- Gives the hand a place to lift a thin sheet-metal hatch on a drone's back, and comes off with the hatch.
- It lies on the hatch and follows the body's double-curved outer surface, which is supplied.
- Datum: x from the centreline to the left, y aft. The hatch's left edge runs along x = 228.8. Fixed skin, flush with it, lies beyond.
- A rubber grip pad, 16 × 22 mm, sits on this part at (250, -346), outboard of the hatch's edge.
- A hatch screw with a 5.7 mm head at (221.5, -290) must stay within reach of its key.
- Two push switches, 15 mm across, stand in the fixed skin at (278, -300) and (278, -346). They must stay free.
- A parachute lid ends at x = 80.
- Lifting pull: 10 N at the pad. Outdoors, in sun and rain.
- Needed: 60 a year.

The pad sits outside the hatch's edge, so this panel has to reach over the seam as a lip. It is 131 × 160 mm, from x = 135 to 266. That gives a broad bond on the hatch, a 37 mm overhang, and 4.5 mm to the switches.

Printed PA12 takes the body's double curve without a press tool. The panel is 1 mm thick and stands 0.1 mm off the surface, which is the glue line on the hatch and the running gap over the fixed skin.

The pull acts about 21 mm beyond the hatch's edge. Ten newtons there give 210 N mm. Spread over some 60 mm of width, that is about 21 MPa, under half of what PA12 bears. A hard jerk could still bend it, so it is a handle for a hatch whose screws are out.

One 8 mm hole clears the screw's head. The corners have a 20 mm radius, so they don't catch or start to peel.

CAD program (build123d, mm):

```python
"""Shoulder panel. Bonded to the front hatch, and comes off with it."""

import functools
import math
from build123d import *

UP = 1
SEAM = 0.3  # half the gap between two panels
NOSE_Y, TAIL_Y, KINK_Y = -700, 290, 272
ROOT_X, TIP_X = 370, 2390  # the wings part from the body and from the winglets here
SWEEP, TAIL_SWEEP, FIN_SWEEP, FIN_TAIL_SWEEP = 26.7, 15.8, 28, 3
BEND_R = 96
FIN_FOOT = TIP_X + BEND_R * math.pi / 2  # stations run on round the bend and up the winglet
WING_HALF, FIN_HALF, BACK_HALF, BELLY_HALF = 0.065, 0.05, 0.122, 0.07  # half thicknesses, in chords
CAMBER, CAMBER_SPAN = 0.015, (0.04, 0.78)  # reflexed mean line
TANK_BULGE = 0.022  # of the belly, in chords
SHOULDER, BILGE = (226, 330), (180, 360)  # where back and belly blend into the wing
BODY_STATIONS = [(ROOT_X - SEAM) * k / 28 for k in range(29)]
LAP = 0.1  # adhesive between two sheets
BUTT = 0.08  # half the adhesive between the edges of an upper and a lower skin
HATCH_X = 230
HATCH_SETBACK = 55
FRONT_HATCH_END = -215
RIM_IN = 17
HATCH_SCREW_X = HATCH_X - RIM_IN / 2
SHOULDER_PANEL = (131, 160, 200.5, -330)


def tan(degrees):
    return math.tan(math.radians(degrees))


def blend(x, start, end):
    """Falls smoothly from 1 at start to 0 at end."""
    t = min(max((x - start) / (end - start), 0), 1)
    return 1 - t * t * (3 - 2 * t)


def leading(x):
    return NOSE_Y + min(x, FIN_FOOT) * tan(SWEEP) + max(x - FIN_FOOT, 0) * tan(FIN_SWEEP)


def trailing(x):
    if x < ROOT_X:
        return TAIL_Y + (KINK_Y - TAIL_Y) * x / ROOT_X
    arc = FIN_FOOT - TIP_X
    turn = min(max(x - TIP_X, 0), arc)
    eased = (tan(FIN_TAIL_SWEEP) - tan(TAIL_SWEEP)) * turn ** 2 / (2 * arc)
    return KINK_Y + (min(x, FIN_FOOT) - ROOT_X) * tan(TAIL_SWEEP) + eased + max(x - FIN_FOOT, 0) * tan(FIN_TAIL_SWEEP)


def chord_y(x, share):
    return leading(x) + share * (trailing(x) - leading(x))


def thickness(u):
    """The four-digit NACA thickness form, 1 at its fullest; u is the root of the share of the chord."""
    s = u * u
    return (0.2969 * u - 0.126 * s - 0.3516 * s ** 2 + 0.2843 * s ** 3 - 0.1036 * s ** 4) / 0.1


def outer_point(x, u, side):
    s, wing = u * u, blend(x, TIP_X, FIN_FOOT)
    q = min(max((s - CAMBER_SPAN[0]) / (CAMBER_SPAN[1] - CAMBER_SPAN[0]), 0), 1)
    z = side * (FIN_HALF + (WING_HALF - FIN_HALF) * wing) * thickness(u) + CAMBER * wing * (q / 0.4) ** 2 * ((1 - q) / 0.6) ** 3
    if side == UP:
        z += blend(x, *SHOULDER) * (BACK_HALF * thickness(u) - z)
    else:
        z -= blend(x, *BILGE) * (BELLY_HALF * thickness(u) + TANK_BULGE * (1.5 * s) ** 4 * (3 - 3 * s) ** 2 + z)
    return x, chord_y(x, s), z * (trailing(x) - leading(x))


def normal(x, u, side, step=1e-4):
    here = outer_point(x, u, side)
    a = [q - p for p, q in zip(here, outer_point(x + step, u, side))]
    b = [q - p for p, q in zip(outer_point(x, u - step, side), outer_point(x, u + step, side))]
    n = (a[1] * b[2] - a[2] * b[1], -a[0] * b[2], a[0] * b[1])
    return [side * v / math.hypot(*n) for v in n]


def skin_point(x, u, side, depth):
    """The point of station x that lies depth under the outer surface."""
    (_, y, z), (nx, ny, nz) = outer_point(x, u, side), normal(x, u, side)
    return x, y - depth * ny / (1 - nx * nx), z - depth * nz / (1 - nx * nx)


def root_of(rising, low, high):
    for _ in range(32):
        middle = (low + high) / 2
        low, high = (middle, high) if rising(middle) < 0 else (low, middle)
    return low


def profile(x, side, depth=0.0, start=0.0, count=28, edge=0.0):
    """One side of the section, from the nose to where it comes within edge of the chord plane again."""
    end = root_of(lambda u: edge - side * skin_point(x, u, side, depth)[2], 0.6, 1.03)
    points = [skin_point(x, start + (end - start) * k / count, side, depth) for k in range(count + 1)]
    return [(x, y, side * edge if k == count else 0 if k == start == 0 else z) for k, (_, y, z) in enumerate(points)]


def root_at(x, y, side, depth=0.0):
    return root_of(lambda u: skin_point(x, u, side, depth)[1] - y, 0, 1.03)


def height(x, y, side, depth=0.0):
    return skin_point(abs(x), root_at(abs(x), y, side, depth), side, depth)[2]


def seat(x, y, side, depth=0.0):
    """A place on the surface, or depth under it, whose z points outward."""
    nx, ny, nz = normal(abs(x), root_at(abs(x), y, side), side)
    out = Vector(nx * ((x > 0) - (x < 0)), ny, nz).normalized()
    return Plane(Vector(x, y, height(x, y, side)) - out * depth, Vector(0, 1, 0).cross(out) * side, out).location


def curve(points):
    return Edge.make_spline([Vector(*p) for p in points], parameters=list(range(len(points))))


def ring(*runs):
    """A face whose outline follows these runs of points, each a smooth curve, with straight lines between them."""
    edges = []
    for run, after in zip(runs, runs[1:] + runs[:1]):
        edges += [curve(run)] if len(run) > 1 else []
        if math.dist(run[-1], after[0]) > 1e-6:
            edges.append(Edge.make_line(run[-1], after[0]))
    return Face(Wire(edges))


def trimmed_edge(x, side, outer, inner):
    """A sheet is trimmed upright where it meets its mate, so the trailing edge is twice this height."""
    return side * height(x, profile(x, side, inner, count=1, edge=BUTT)[-1][1], side, outer)


def sheet_section(x, side, outer, inner):
    nose = lambda depth: root_of(lambda u: side * skin_point(x, u, side, depth)[2] - BUTT, 0, 0.1)
    return ring(profile(x, side, outer, nose(outer), edge=trimmed_edge(x, side, outer, inner)), profile(x, side, inner, nose(inner), edge=BUTT)[::-1])


@functools.cache
def body_sheet(side, outer, inner):
    """The centre body's surface as a sheet between two depths."""
    with BuildPart() as part:
        loft([sheet_section(x, side, outer, inner) for x in BODY_STATIONS])
        mirror(about=Plane.YZ)
    return part.part


CUT, KEEP = Mode.SUBTRACT, Mode.INTERSECT


def corners(width, length, x=0, y=0):
    return [(x + i * width / 2, y + j * length / 2) for i in (-1, 1) for j in (-1, 1)]


def outline(points, radius=0):
    with BuildSketch() as sketch:
        with BuildLine():
            Polyline(*points, close=True)
        make_face()
        if radius:
            fillet(sketch.vertices(), radius)
    return sketch.sketch if sketch.sketch.faces()[0].normal_at().Z > 0 else Sketch([-sketch.sketch.faces()[0]])


FRONT_HATCH_SCREWS = [(s * x, y) for s in (1, -1) for x, y in (
    *((x, leading(x) + HATCH_SETBACK + 9.5) for x in range(35, 195, 53)), (HATCH_SCREW_X, -460), (HATCH_SCREW_X, -290), (130, FRONT_HATCH_END - RIM_IN / 2))]


def pierce(d, places):
    with Locations(*places):
        Cylinder(d / 2, 12, mode=CUT)


width, length, x, y = SHOULDER_PANEL
with BuildPart() as part:
    add(body_sheet(UP, -LAP - 1, -LAP))
    extrude(outline([corners(width, length, x, y)[k] for k in (0, 2, 3, 1)], 20), 150, mode=KEEP)
    pierce(8, [seat(u, v, UP) for u, v in FRONT_HATCH_SCREWS if u == HATCH_SCREW_X and abs(v - y) < length / 2])

result = part.part
```
